- Links a slider to a lug through a compression spring, so that a crawler's leg can give. 60 a year.
- Datum: the slider's rear face, which is open behind.
- Slider hole: 16 mm wide to 38 mm deep, then 6 mm wide to the front face at 40 mm.
- Spring: 15.5 mm outside, 8.2 mm bore. At rest it fills 2 to 38 mm with 68 N. It may shorten by 12 mm, to 475 N, and no further.
- Lug: rests on the front face at 40 mm, with an M5 thread 11 mm deep on the same axis.
- If one leg jams, the slider's whole 1,500 N may come on its rod.
- Silty water; fitted from the rear.

One turned rod does three jobs: it seats the spring, guides it and ends its travel. Free-cutting 303 stainless suits the lathe and the water.

- **Head:** 15 mm across and 2 mm thick, level with the slider's rear face at rest. A slot takes a screwdriver.
- **Guide:** 7.8 mm, inside the spring's 8.2 mm bore.
- **Stop:** the guide ends at 26 mm. After 12 mm of travel this shoulder meets the floor of the slider's hole, before the spring is overpressed.
- **Front:** 5.96 mm through the 6 mm hole, with a shoulder at 40 mm that tightens against the lug. The M5 thread reaches 9.5 mm into it.

The weakest section is the 3.8 mm neck behind the thread. At 475 N it sees 42 MPa, and at 1,500 N 132 MPa, which 303 stands without yielding.

The model, in build123d:

```python
"""Pull rod."""

import math
from build123d import *

SLIDER_L = 40
LUG_TRAVEL = 12
DIE_SPRING_L = 36
DIE_SPRING_AT = 2


def chamfered(points):
    """An outline in which a third number breaks that corner."""
    corners = []
    for before, point, after in zip(points[-1:] + points[:-1], points, points[1:] + points[:1]):
        if len(point) == 2:
            corners.append(point)
            continue
        for other in (before, after):
            share = point[2] / math.dist(point[:2], other[:2])
            corners.append(tuple(p + (o - p) * share for p, o in zip(point[:2], other[:2])))
    return corners


def section(points):
    """The half section (radius, z) of a round piece."""
    return Face(Wire.make_polygon([(r, 0, z) for r, z in chamfered(points)]))


ROD_STOP, ROD_END = DIE_SPRING_AT + DIE_SPRING_L - LUG_TRAVEL, SLIDER_L + 9.5
PULL_ROD = [(0, 0), (7.5, 0, 0.3), (7.5, DIE_SPRING_AT), (3.9, DIE_SPRING_AT), (3.9, ROD_STOP), (2.98, ROD_STOP), (2.98, SLIDER_L), (1.9, SLIDER_L),
            (1.9, SLIDER_L + 1.5), (2.5, SLIDER_L + 1.5), (2.5, ROD_END, 0.5), (0, ROD_END)]

with BuildPart() as rod:
    revolve(section(PULL_ROD), Axis.Z)
    Box(16, 2, 2.4, mode=Mode.SUBTRACT)  # for a screwdriver

result = rod.part
```
